This is the middle gear in the wheel drive of a small floor robot: it takes the motion from the worm gear's pinion and passes it to the gear on the axle. It turns freely on a fixed 2 mm steel pin, in grease, between two bosses 5 across whose faces lie at z = -4.2 and 8.2.

The axle gear is acetal: module 0.8, 30 teeth, profile shift -0.2, z = -3 to 3, on a centre distance of 17.6. Its hub, 9 across, runs on to z = 6.8, and a bush flange of 13.4 follows from 7 to 8. The driving pinion is acetal too: module 0.6, 18 teeth, no shift, z = 2.5 to 8, on a centre distance of 15.0. All teeth have a 20° pressure angle.

At the current limit the axle gear delivers 0.3 N m; normal speed there is 81 rpm. We need 60,000 a year.

The centre distances settle the teeth: 14 at module 0.8 toward the axle and 32 at module 0.6 toward the pinion. Fourteen teeth would be undercut at 20°, so the small gear gets a shift of +0.2, which the axle gear's -0.2 balances.

The load there is 0.3 N m / 12 mm = 25 N. Over the shared 6 mm of face, with a form factor of 0.3, the root sees about 17 MPa. Nylon carries that, and it runs better against two acetal gears than acetal would.

The small gear runs from z = -4 to 3.6 and the large one from 3.6 to 7.6, so the large one passes 0.6 beside the axle gear's teeth. A ring 5 across stands on to z = 8 as the thrust face. A recess 1.8 deep round it evens out the wall.

The bore is 2.15. Both gears are moulded in one piece, fed on the end face outside the area that rubs on the boss.

CAD program (CadQuery, mm):

```python
"""Idler gear."""

from math import acos, cos, degrees, pi, radians, sin, tan
import cadquery as cq

MID_STAGE, LAST_STAGE = (0.6, 18, 32), (0.8, 14, 30)  # module, pinion, wheel


def polar(r, angle):
    return r * cos(radians(angle)), r * sin(radians(angle))


def teeth(module, count, shift=0, gap_first=False, backlash=0.06):
    """A 20 degree involute wheel, with a tooth or a gap on +X."""
    alpha, pitch = radians(20), module * count / 2
    base, tip, root = pitch * cos(alpha), pitch + module * (0.95 + shift), pitch - module * (1.25 - shift)
    involute = lambda a: tan(a) - a
    half = lambda r: (pi / 2 + 2 * shift * tan(alpha) - backlash / module) / count + involute(alpha) - involute(acos(min(base / r, 1)))
    at = lambda k, r, side: polar(r, 360 * (k + gap_first / 2) / count + side * degrees(half(r)))
    middle = (base + tip) / 2
    wheel = cq.Workplane("XY").moveTo(*at(0, root, -1))
    for k in range(count):
        if k:
            wheel = wheel.lineTo(*at(k, root, -1))
        wheel = (
            wheel.lineTo(*at(k, base, -1))
            .threePointArc(at(k, middle, -1), at(k, tip, -1))
            .lineTo(*at(k, tip, 1))
            .threePointArc(at(k, middle, 1), at(k, base, 1))
            .lineTo(*at(k, root, 1))
        )
    return wheel.close()


def make_idler_gear():
    pinion = teeth(*LAST_STAGE[:2], 0.2, True).extrude(7.6).translate((0, 0, -4))
    wheel = teeth(MID_STAGE[0], MID_STAGE[2]).extrude(4).translate((0, 0, 3.6))
    boss = cq.Workplane("XY", origin=(0, 0, 7.6)).circle(5 / 2).extrude(0.4)
    recess = cq.Workplane("XY", origin=(0, 0, 5.8)).circle(14 / 2).circle(5 / 2).extrude(1.8)

    # A bore with a lead-in at the mouth.
    r, lead_in = 2.15 / 2, 0.3
    bore = (
        cq.Workplane("XZ")
        .polyline([(0, -4), (r + lead_in, -4), (r, -4 + lead_in), (r, 8), (0, 8)])
        .close()
        .revolve(360, (0, 0, 0), (0, 1, 0))
    )
    return pinion.union(wheel).union(boss).cut(recess).cut(bore)


result = make_idler_gear()
```
